The ring sits on a 50 mm h7 shaft and turns with it inside a sealed ball bearing. All positions are from the ball plane.

- Ten 12.7 mm balls on a 70 mm circle; 0.03 mm of play across both rings.
- On each side a rubber lip, moulded to 62.2 mm, rubs 8.6 mm from the plane and must be stretched by 0.8 mm in diameter.
- On each side a sheet slinger with a 62.33 mm bore is pressed on. Its inner edge must stop at 10.2 mm, and its outer face lies at 13 mm.
- It slides along the shaft freely, then locks to it with hand tools and holds 4.6 kN of thrust.
- Room: 40 mm to the front, 30 mm to the back.
- 23.2 kN radial shock, 2,300 r/min at most.
- Yearly need: 60,000.

Locking is the main choice. A tapered sleeve or a separate collar means more machined pieces, so I run the ring 32.6 mm to the front and tap it for two M10 × 1.25 set screws, 120 degrees apart and 9 mm from the end. The wall there is 6 mm, enough for about three full threads. At 22 N m each screw presses with 11 kN. With the far side of the bore that makes 33 kN of contact, and a friction of 0.15 holds 5 kN.

The raceway must be hard and the threads tough. I turn 100Cr6 tube, tap it soft, and harden it everywhere but at the screws. Grinding and honing follow.

The raceway's radius is 6.6 mm, with 3.6 mm of steel under it. The 63 mm land on both sides of it carries the lips. It drops to 62.4 mm at 10.2 mm, so its shoulder stops the slinger, and a taper down to 62 mm leads the slinger on.

The part in FreeCAD (millimetres):

```python
"""Inner ring."""

import math

import FreeCAD as App
import Part
from FreeCAD import Vector

BORE, END_D = 50, 62  # bore H7
INNER_L, SHORT_END = 51.6, 19
LONG_END = INNER_L - SHORT_END
BORE_CHAMFER, END_CHAMFER = 1.5, 0.7
LAND_D, LAND_Z = 63, 9.9  # the lips run on the land, and its shoulders stop the slingers
HUB_D, HUB_Z, HUB_LEAD = 62.4, 10.2, 0.7  # the slingers' seats
BALL_D = 12.7
PITCH_D = 70
RACE_R, RADIAL_PLAY = 6.6, 0.03
RACE_OFFSET = RACE_R - BALL_D / 2 - RADIAL_PLAY / 4
INNER_RACE = PITCH_D / 2 + RACE_OFFSET
SLINGER_TOP = 13
SCREW_D = 10
SCREW_Z, SCREW_ANGLES = LONG_END - 9, (210, 330)


def land_steps(side):
    """The (r, z) corners of the inner ring's outside on one side of the balls: lead-in, slinger seat and shoulder."""
    steps = [(END_D, SLINGER_TOP), (HUB_D, SLINGER_TOP - HUB_LEAD), (HUB_D, HUB_Z), (LAND_D, LAND_Z)]
    return [(d / 2, side * z) for d, z in steps]


section = [
    (BORE / 2, -SHORT_END + BORE_CHAMFER),
    (BORE / 2 + BORE_CHAMFER, -SHORT_END),
    (END_D / 2 - END_CHAMFER, -SHORT_END),
    (END_D / 2, -SHORT_END + END_CHAMFER),
    *land_steps(-1),
    *land_steps(1)[::-1],
    (END_D / 2, LONG_END - END_CHAMFER),
    (END_D / 2 - END_CHAMFER, LONG_END),
    (BORE / 2 + BORE_CHAMFER, LONG_END),
    (BORE / 2, LONG_END - BORE_CHAMFER),
]
points = [Vector(r, 0, z) for r, z in section]
profile = Part.Face(Part.makePolygon(points + points[:1]))
ring = profile.revolve(Vector(0, 0, 0), Vector(0, 0, 1), 360)
ring = ring.cut(Part.makeTorus(INNER_RACE, RACE_R))

for angle in SCREW_ANGLES:
    a = math.radians(angle)
    outward = Vector(math.cos(a), math.sin(a), 0)
    ring = ring.cut(Part.makeCylinder(SCREW_D / 2, END_D, Vector(0, 0, SCREW_Z), outward))

result = ring
Part.show(result)
```
